Between a robot's tilting plate and the two pieces that grip a glue syringe, a spine is needed that keeps the syringe parallel to the plate. Measured from the needle's tip along the barrel's axis, and outward from that axis: the tilting plate's face lies 28.5 mm out, with M4 threads 64 and 83.5 mm up; the lower grip's top face is at 32 mm and the upper grip's underside at 107 mm, each with two M3 screws 6 mm either side of the middle and 23.25 mm out; the barrel is 25.4 mm in diameter. Allow for 30 N at the tip in any direction, glue splashes, and a yearly need of 300.

The two grips stand 75 mm apart, so the spine is simply a bar of that length, with its ends as their seats. It is 22 mm wide and 10.5 mm thick. Its front face is then 18 mm from the axis, which leaves 5.3 mm of air to the barrel.

Two M4 screws fix it to the plate, with their heads sunk 4.5 mm so that nothing stands out towards the barrel. A 30 N side load at the tip acts 73.75 mm from the middle of the pair. That makes 2.2 N m, or 113 N on each screw over their 19.5 mm spacing. With half the load itself, the worse one sees 128 N, which friction under the heads can hold.

Each end has two M3 threads, 8 mm deep, in the middle of the thickness. They are tapped in a jig, so that they meet the grips' 3.4 mm holes. Those leave each screw 0.2 mm of play all round, so the threads don't set the grips' line. The grips' flat backs lie 28.5 mm out, like the bar's: all three are laid on a flat surface while the M3 screws are tightened, before the bar goes onto the tilting plate. The bar is milled from 6061, which resists glue and wiping once anodised.

The model, in OpenSCAD:

```openscad
// Holder bar.

$fn = 96;

BARREL_OUT = 28.5;  // from the tilt plate's face to the syringe's axis
BAR = [22, 10.5];
BAR_ZS = [32, 107];
BAR_SCREWS = [64, 83.5];
HOLDER_SCREWS = 12;
CLEAR = 4.5;   // M4
THREAD = 0.5;  // M3
SINK_D = 8;    // M4
UP = [0, 0, 0];
DOWN = [180, 0, 0];
FRONT = [90, 0, 0];
eps = 0.01;

function half(size) = [-size / 2, size / 2];

// The hole's mouth is at the origin, and the hole goes down from it.
module drill(d, depth) {
    translate([0, 0, -depth])
        cylinder(d = d, h = depth + eps);
}

// A blind thread, with its core hole three pitches deeper.
module tap(size, depth) {
    drill(size, depth);
    drill(size - THREAD, depth + 3 * THREAD);
}

module counterbore(depth, sink) {
    drill(CLEAR, depth + eps);
    drill(SINK_D, sink);
}

HOLDER_HOLES = [for (x = half(HOLDER_SCREWS)) [x, BARREL_OUT - BAR[1] / 2]];

difference() {
    translate([-BAR[0] / 2, BARREL_OUT - BAR[1], BAR_ZS[0]])
        cube([BAR[0], BAR[1], BAR_ZS[1] - BAR_ZS[0]]);

    for (z = BAR_SCREWS)
        translate([0, BARREL_OUT - BAR[1], z])
            rotate(FRONT)
                counterbore(BAR[1], 4.5);

    for (p = HOLDER_HOLES) {
        translate([p[0], p[1], BAR_ZS[0]])
            rotate(DOWN)
                tap(3, 8);
        translate([p[0], p[1], BAR_ZS[1]])
            rotate(UP)
                tap(3, 8);
    }
}
```
